In the front of a charging station, a metal head 116 mm wide and 114 mm high slides out through an opening in a 1.5 mm steel panel. The opening is 119 x 118 mm with 4.5 mm corners, centred on the head. A frame is needed round it, 200 a year.

The frame must:
1. hide the panel's cut edge and give the opening a smooth, blunt border that hands and trolleys can brush against;
2. never touch the head, which is guided elsewhere, and not mark it if something pushes the head aside;
3. be removable only from inside the station, with no screws to be seen;
4. stay well behind the head's face, which rests 40 mm in front of the panel.

The panel is flat for 90 mm in every direction from the opening's middle.

Acetal suits a border that people and a sliding head may touch: it is smooth, needs no paint and will not scratch the head's coating. At this volume a flat frame milled from 15 mm plate avoids a mould; a laser would leave tapered, melted edges at this thickness.

The inside repeats the panel's opening, 119 x 118 mm, so the head has 1.5 mm at the sides and 2 mm above and below. Outside it is 132 x 126 mm with 8 mm corners.

This makes the side bars 6.5 mm wide, enough for M3 threads, while top and bottom are 4 mm. So all four screws are in the side bars, 125.6 mm apart across and 80 mm apart in height. They enter from behind through the panel. The threads are 8 mm deep and drilled 1.5 mm deeper, which leaves 5.5 mm of plate in front of them and an unbroken face. At 15 mm the frame stays 25 mm behind the resting head's face.

Square front edges, with no radius at all, would miss the blunt border asked for. So the front edges round the outside and round the opening both have a 1 mm radius, which still leaves 2 mm of flat face on the 4 mm bars.

The model, in FreeCAD:

```python
"""Collar."""

import FreeCAD as App
import Part
from FreeCAD import Vector

PITCH = {3: 0.5, 4: 0.7, 5: 0.8, 6: 1, 8: 1.25, 10: 1.5}
TAP_DRILL = {3: 2.5, 4: 3.3, 5: 4.2, 6: 5, 8: 6.8}
SIDES = (1, -1)  # the two signs, for either side of the middle
COLLAR_W, COLLAR_H, COLLAR_T, COLLAR_R = 132, 126, 15, 8
COLLAR_EDGE = 1  # radius of the front edges, which hands and trolleys brush against
HEAD_W = 116
HEAD_H = 114
HEAD_PLAY = (1.5, 2)
COLLAR_BORE_R = 4.5
COLLAR_BORE = (HEAD_W + 2 * HEAD_PLAY[0], HEAD_H + 2 * HEAD_PLAY[1])
COLLAR_SCREWS, COLLAR_TAP = (125.6, 80), 8


def grid(a, b):
    """Four points a by b apart."""
    return [(i * a / 2, j * b / 2) for i in SIDES for j in SIDES]


def rounded_block(w, h, t, r):
    """A block centred on the z axis, standing on z = 0, with its upright edges rounded."""
    block = Part.makeBox(w, h, t, Vector(-w / 2, -h / 2, 0))
    return block.makeFillet(r, [e for e in block.Edges if e.BoundBox.ZLength > t / 2])


def tapped(d, depth, origin):
    """A blind metric thread, drilled three pitches deeper, going up from origin."""
    thread = Part.makeCylinder(d / 2, depth, origin)
    drill = Part.makeCylinder(TAP_DRILL[d] / 2, depth + 3 * PITCH[d], origin)
    return thread.fuse(drill)


collar = rounded_block(COLLAR_W, COLLAR_H, COLLAR_T, COLLAR_R)
collar = collar.cut(rounded_block(*COLLAR_BORE, COLLAR_T, COLLAR_BORE_R))
front = [e for e in collar.Edges if e.CenterOfMass.z > COLLAR_T - 0.01]
collar = collar.makeFillet(COLLAR_EDGE, front)  # round the outside and round the opening
for x, y in grid(*COLLAR_SCREWS):
    collar = collar.cut(tapped(3, COLLAR_TAP, Vector(x, y, 0)))

result = collar
Part.show(result)
```
